Design the push button of a household mopping robot, used with damp fingers and pressed with up to 50 N. Taking the underside of its bezel as datum, the bezel is 1.6 mm thick, slopes 3.4° to the front, and has an opening 14.4 mm deep, 16.7 mm wide at the back and 22.1 mm at the bowed front; the panel's opening below is 18 mm deep and 19.5 to 26.5 mm wide, but the bezel's two snap hooks, each 7 mm wide, hang in it at the stem's left and right, 23 mm apart. A switch stem with a 2.9 mm flat end stands 1 mm below datum, on the centre line and 6.9 mm behind the front of the bezel's opening, and moves 0.3 mm at 5.1 N, and a 12 mm wide strap of the panel, with a 6.4 mm hole round the stem, lies 4 mm below datum; the button must stay captive when the top is taken off the switch, and 100,000 are needed a year.

The button must follow a 0.3 mm stroke freely, carry 50 N and stay in place with nothing under it. One ABS moulding does all three.

It fills the bezel's opening with 0.2 mm a side and ends flush with the bezel's top. A 1 mm flange round it is too wide to come out upward, and passes between the bezel's hooks with 0.24 mm a side. That flange stays 0.6 mm below the bezel, so it can never hold the switch down.

Under the 1.4 mm top, a flat cross of 0.8 mm ribs meets the stem. Draft leaves them 0.76 mm wide there, so over the stem's 2.9 mm end the cross bears on about 2 × 2.9 × 0.76 − 0.76² = 3.8 mm², which makes 50/3.8 = 13 MPa, a third of the 40 MPa or so at which ABS yields. A cross tolerates small sideways errors, and it avoids a thick lump that would sink the visible face. Its ribs and the collar are 0.8/1.4 = 0.57 of the top's thickness, within the usual 0.6 for ABS; at 1 mm they would be 0.71 of it, and could leave faint sink marks.

A collar, 6.4 mm inside, surrounds the stem and reaches 3 mm down. With the top off it lands on the strap; in use it is 1 mm clear, or 0.7 mm when pressed.

CAD program (build123d, mm):

```python
"""Button cap. It is captive between bezel and panel, and meets the switch's stem with a flat cross."""

import math
from build123d import *

RIB_DRAFT = 0.6
GAP = 0.6  # round the large mouldings, a side
RING_IN = 72.4
PANEL_R = RING_IN - GAP
PANEL_Z = 54.6
CROWN_Z = 57.6
DOME_R = (PANEL_R**2 + (CROWN_Z - PANEL_Z) ** 2) / (2 * (CROWN_Z - PANEL_Z))
BUTTON_Y = -51.5
CAP = (16.4, 21.6, 7.3, -6.7, 1.5)
BUTTON_BOW = 150  # radius of the bowed front of the cap and of the bezel's opening
BEZEL_Z, BEZEL_T = 55.6, 1.6
BUTTON_TILT = math.degrees(math.asin(-BUTTON_Y / DOME_R))
CAP_T, CAP_FLANGE, CAP_LIFT = 1.4, 1, 0.6  # the flange stays clear of the bezel, so the switch always lets go
CAP_RIB = 0.8  # cross and collar: under 0.6 of the top's thickness, against sink marks
COLLAR_Z = -3
STEM_WAY = 6.4
STEM_TOP = 13
PCB_T = 1.6
BOARD_Z = 40
BUTTON_PLANE = Plane.XY.rotated((BUTTON_TILT, 0, 0))
BOARD_TOP = BOARD_Z + PCB_T
CUT = Mode.SUBTRACT


def turned(*points, rounds=()):
    """A body of revolution through (radius, height) points; rounds: (point's number, radius)."""
    with BuildPart() as body:
        with BuildSketch(Plane.XZ) as section:
            Polygon(*points, align=None)
            for k, radius in rounds:
                fillet(section.vertices().sort_by_distance((*points[k], 0))[0], radius)
        revolve(axis=Axis.Z)
    return body.part


def block(length, width, root, tip, corner=0, angle=RIB_DRAFT):
    """A drafted block or rib, length x width at its root."""
    with BuildPart() as body:
        with BuildSketch(Plane.XY.offset(root)):
            RectangleRounded(length, width, corner) if corner else Rectangle(length, width)
        extrude(amount=abs(tip - root), dir=(0, 0, math.copysign(1, tip - root)), taper=angle)
    return body.part


def trapezoid(outline, grow=0):
    """The button's rounded outline, grown all round."""
    back, front, y_back, y_front, corner = outline
    side = grow / math.cos(math.atan((front - back) / 2 / (y_back - y_front)))
    slant = grow * (front - back) / 2 / (y_back - y_front)
    with BuildSketch() as sketch:
        x_back, x_front = back / 2 + side - slant, front / 2 + side + slant
        y_corner = y_front - grow + x_front**2 / (2 * BUTTON_BOW)
        with BuildLine():
            ThreePointArc((-x_front, y_corner), (0, y_front - grow), (x_front, y_corner))
            Polyline((x_front, y_corner), (x_back, y_back + grow), (-x_back, y_back + grow), (-x_front, y_corner))
        make_face()
        fillet(sketch.vertices(), max(corner + grow, 0.5))
    return sketch.sketch


def tilted(outline, low, high, grow=0):
    """An upright prism between two planes that slope as the panel does at the button."""
    with BuildPart() as body:
        extrude(trapezoid(outline, grow), amount=10, both=True)
        split(bisect_by=BUTTON_PLANE.offset(low), keep=Keep.TOP)
        split(bisect_by=BUTTON_PLANE.offset(high), keep=Keep.BOTTOM)
    return body.part


stem_top = BOARD_TOP + STEM_TOP - BEZEL_Z
with BuildPart() as cap:
    add(tilted(CAP, -CAP_LIFT, BEZEL_T))
    fillet(cap.faces().sort_by(Axis.Z)[-1].outer_wire().edges(), 0.4)
    add(tilted(CAP, -CAP_LIFT - CAP_T, -CAP_LIFT, grow=CAP_FLANGE))
    add(tilted(CAP, -3, BEZEL_T - CAP_T, grow=-1), mode=CUT)
    root = BEZEL_T - CAP_T / 2
    add(turned((STEM_WAY / 2 - 0.05, root), (STEM_WAY / 2 + CAP_RIB - 0.05, root), (STEM_WAY / 2 + CAP_RIB - 0.1, COLLAR_Z), (STEM_WAY / 2, COLLAR_Z)))
    for size in ((STEM_WAY + CAP_RIB, CAP_RIB), (CAP_RIB, STEM_WAY + CAP_RIB)):
        add(block(*size, root, stem_top))

result = cap.part
```
